Rail beams 9 m long are set to height on their portals with packing between two steel plates, each 280 x 280 and painted. Please design the packing piece for the nominal gap of 1 mm. From the plates' common centre, six M16 bolts pass at x = -115, 0 and +115, y = -115 and +115. Two 10 mm dowels pass at x = -105 and +105, y = 0; their holes are reamed from above through both plates once the beam is in gauge. The bolts screw into the upper plate, and slots in the lower one let the beam slide 3 mm either way along x. The joint carries less than 8 kN downward besides the bolts' clamping. It stays closed for the machine's life in a dusty hall. We use 160 a year.

Packing has to carry the clamping force under every bolt without tilting the beam, so I cover the full 280 x 280 face instead of using loose washers or strips. Spread over that area, 8 kN is only about 0.1 MPa.

Stainless 304 sheet, 1 mm thick, needs no coating. Paint would add an uncertain thickness and creep under the bolts, and bare mild steel would rust in the joint. The two plates bring paint of their own, which would creep in the same way: mask both faces where the shim lies, and paint over the joint's edge once it is bolted up, to keep rust out. The outline and all holes come off the laser in one cut.

The bolt holes are 17.5 mm, so the shim can lie up to 0.75 mm off centre on its bolts. The dowel holes are therefore 12 mm, 1 mm clear all round, so that the dowels locate the two plates and not the shim. Holes of 10.5 mm would be only 0.25 mm clear all round, and that is too tight: the reamer could bite 0.5 mm into the shim and leave a burr in the joint.

The part in OpenSCAD (millimetres):

```openscad
// Beam shim.

$fn = 96;

FLANGE = 280;
FLANGE_BOLT_CLEARANCE = 17.5;  // M16, ISO 273, medium
BOLT_GRID = 115;
CORNER_R = 5;
BEAM_HOLES = [for (x = [-BOLT_GRID, 0, BOLT_GRID], y = [-BOLT_GRID, BOLT_GRID]) [x, y]];
SHIM_T = 1;
DOWEL = 10;
DOWEL_HOLES = [[-105, 0], [105, 0]];

// Holes of diameter d at points of the XY plane.
module drill(points, d) {
    for (p = points)
        translate(p)
            circle(d = d);
}

// A w x h rectangle with round corners.
module rounded_rectangle(w, h, radius = CORNER_R) {
    offset(r = radius)
        square([w - 2 * radius, h - 2 * radius], center = true);
}

module beam_shim() {
    linear_extrude(height = SHIM_T)
        difference() {
            rounded_rectangle(FLANGE, FLANGE);
            drill(BEAM_HOLES, FLANGE_BOLT_CLEARANCE);
            drill(DOWEL_HOLES, DOWEL + 2);  // clear of the reamer wherever the shim lies on its bolts
        }
}

beam_shim();
```
